Please design the cap that closes the filter case of an in-tank petrol pump and leads clean fuel out sideways. Take the centre of the case's top face as datum, z up.

The case is conductive acetal with a 46.4 mm bore. A channel, 8.2 mm wide in its top 3.5 mm, runs from the bore to a riser 38.5 mm away along -x; the riser's boss is 15 mm across. Over their top 0.6 mm, bore and channel are 0.6 mm wider a side. Fuel arrives there and must reach the outside of the filter element. Clean fuel leaves the element's centre through a rubber grommet for a 12 mm spigot, between z -10 and -5.

A nylon hose of 7.5 mm bore leaves along -x at z 9.5. Its mouth sits 46.5 mm from the axis, and it needs 16.5 mm of grip. Pressure is 400 kPa, the passage at least 3.5 mm. The joint is never opened. 100,000 a year.

Pressure lifts this cap with about 740 N, and it never has to come off, so I weld it. I mould it in the case's conductive acetal. A 3 mm lip follows bore and channel and leads the cap in; its root is 0.15 mm oversize a side and melts over 1.5 mm, below the wider mouth, which traps the flash. Round the bore, 206 mm² of weld carry 3.6 MPa.

The top is domed against the pressure. The channel's arm covers the riser, so dirty fuel passes under the cap to the element's outside. A drafted spigot, 12.3 mm at its root, reaches down to z -13 through the grommet.

The outlet is an 8 mm tube ending 63 mm from the axis, which leaves the hose its grip beyond the riser. Three 0.6 mm barbs hold it. The core pin's draft narrows the bore from 5.4 mm to about 4.1 mm. A one-piece sleeve in the mould forms the first barb without a seam.

The part in OpenSCAD (millimetres):

```openscad
// Filter cap. The case's top face, z 0 in the brief, lies at z 112 here.

$fn = 96;
eps = 0.01;

DRAFT = 0.6;
WALL = 2;
PLAY = 0.2;
// shear welds: what melts on each side, over what depth, and the size of the flash trap
SHEAR = 0.15;
WELD_DEPTH = 1.5;
FLASH = 0.6;
CASE_BORE = 46.4;
CASE_TOP = 112;
CAP_D = 53;
KNOB_D = 14;
KNOB_TOP = 126;
OUTLET_Z = 121.5;
OUTLET_D = 8;
OUTLET_BORE = 5;
OUTLET_L = 63;
CHANNEL_W = 8.2;
LIP_H = 3;
LIP_T = 1.6;
PUMP_REACH = 51.5;
PUMP_OUTLET = 13;
SOCKET_D = 15;
RISER = PUMP_REACH - PUMP_OUTLET;
HOSE_BARB = 0.6;
BARB_PITCH = 4;

// How far a drafted face moves in over a height.
function lean(height) = abs(height) * tan(DRAFT);

// The arc of a radius that rounds corner c between its neighbours a and b.
function arc(a, c, b, radius) =
    let (
        u = (a - c) / norm(a - c),
        v = (b - c) / norm(b - c),
        half = acos(u * v) / 2,
        centre = c + (u + v) / norm(u + v) * radius / sin(half),
        start = c + u * radius / tan(half) - centre,
        from = atan2(start.y, start.x),
        turn = (cross(u, v) > 0 ? -1 : 1) * (180 - 2 * half),
        steps = max(2, ceil(abs(turn) * $fn / 360))
    )
    [for (i = [0:steps]) centre + radius * [cos(from + turn * i / steps), sin(from + turn * i / steps)]];

// A flat face through corners [x, y], or [x, y, radius] where they are rounded.
module outline(corners) {
    n = len(corners);
    points = [for (c = corners) [c[0], c[1]]];
    polygon([
        for (i = [0:n - 1])
            each corners[i][2]
                ? arc(points[(i + n - 1) % n], points[i], points[(i + 1) % n], corners[i][2])
                : [points[i]]
    ]);
}

// A profile of corners [radius, z], revolved about z.
module turned(corners) {
    rotate_extrude() outline(corners);
}

// A boss or core pin of diameter d at its root, drafted toward its tip.
module post(d, root, tip, edge = 0) {
    turned([[0, root], [d / 2, root], [d / 2 - lean(tip - root), tip, edge], [0, tip]]);
}

// A drafted block from x0 to x1 and y0 to y1 at its root.
module rib(x0, x1, y0, y1, root, tip, edge = 0) {
    w = x1 - x0;
    d = y1 - y0;
    h = abs(tip - root);
    translate([(x0 + x1) / 2, (y0 + y1) / 2, root])
        mirror([0, 0, tip < root ? 1 : 0])
            if (edge > 0) {
                hull()
                    for (x = [-1, 1], y = [-1, 1])
                        translate([x * (w / 2 - edge), y * (d / 2 - edge), 0])
                            cylinder(h = h, r1 = edge, r2 = edge - lean(h));
            } else {
                linear_extrude(height = h, scale = [1 - 2 * lean(h) / w, 1 - 2 * lean(h) / d])
                    square([w, d], center = true);
            }
}

// The corners of three hose barbs on a tube of diameter d that ends at tip; the last one is the lead-in.
function barbed(d, tip) =
    let (r = d / 2)
    concat(
        [for (n = [3:-1:1], x = [r, r + HOSE_BARB]) [x, tip - n * BARB_PITCH]],
        [[r - 0.4, tip]]
    );

// Lay a part made along z onto the axis of the outlet, which points to -x.
module on_outlet_axis() {
    translate([0, 0, OUTLET_Z]) rotate([0, -90, 0]) children();
}

// The mouth of the filter case and of the channel from the pump's riser, inset from their walls.
module keyhole(inset, root, tip) {
    half = CHANNEL_W / 2 - inset;
    post(CASE_BORE - 2 * inset, root, tip);
    rib(-RISER - half, 0, -half, half, root, tip, edge = half - PLAY);
}

r = CAP_D / 2;
lip = CASE_BORE / 2 - LIP_T;
z = CASE_TOP;
arm = RISER + SOCKET_D / 2;
tube = OUTLET_D / 2;

module shell() {
    difference() {
        union() {
            turned([
                [0, KNOB_TOP],
                [KNOB_D / 2, KNOB_TOP, 0.8],
                [KNOB_D / 2 + 0.1, z + 8.3],
                [16, z + 7.6, 12],
                [r - 4, z + 4],
                [r - 0.1, z + 4, 1],
                [r, z],
                [0, z]
            ]);
            rib(-arm, 0, -SOCKET_D / 2, SOCKET_D / 2, z, z + 2.5, edge = SOCKET_D / 2 - 0.5);
            rib(-arm + 1.3, 0, -tube - 0.3, tube + 0.3, z, OUTLET_Z);
            rib(-arm - 0.3, -arm + 2, -tube - 0.15, tube + 0.15, OUTLET_Z, z);
            on_outlet_axis()
                turned(concat([[0, 0], [tube, 0]], barbed(OUTLET_D, OUTLET_L), [[0, OUTLET_L]]));
            // a lip all round leads into the case, and its root is shear welded
            keyhole(0.1, z + eps, z - LIP_H);
            keyhole(-SHEAR, z + eps, z - FLASH - WELD_DEPTH);
        }
        keyhole(LIP_T, z - LIP_H - eps, z);
        turned([
            [0, z - eps],
            [lip - 0.1, z - eps],
            [lip - 0.2, z + 1.6],
            [15.3, z + 5, 10],
            [0, z + 6]
        ]);
    }
}

difference() {
    union() {
        shell();
        post(12.3, z + 6, z - 13, edge = 0.8); // spigot for the element
    }
    post(8.8, z - 13 - eps, KNOB_TOP - WALL);
    rib(-RISER - 2.2, -CASE_BORE / 2 - 0.6, -2.2, 2.2, z - eps, z + 5.3, edge = 2);
    rib(-arm + 1.3, -arm + 2.8, -2.4, 2.4, z - eps, z + 5);
    on_outlet_axis() post(OUTLET_BORE + 0.4, OUTLET_L + eps, 0);
    post(3, KNOB_TOP + eps, KNOB_TOP - 0.4);
}
```
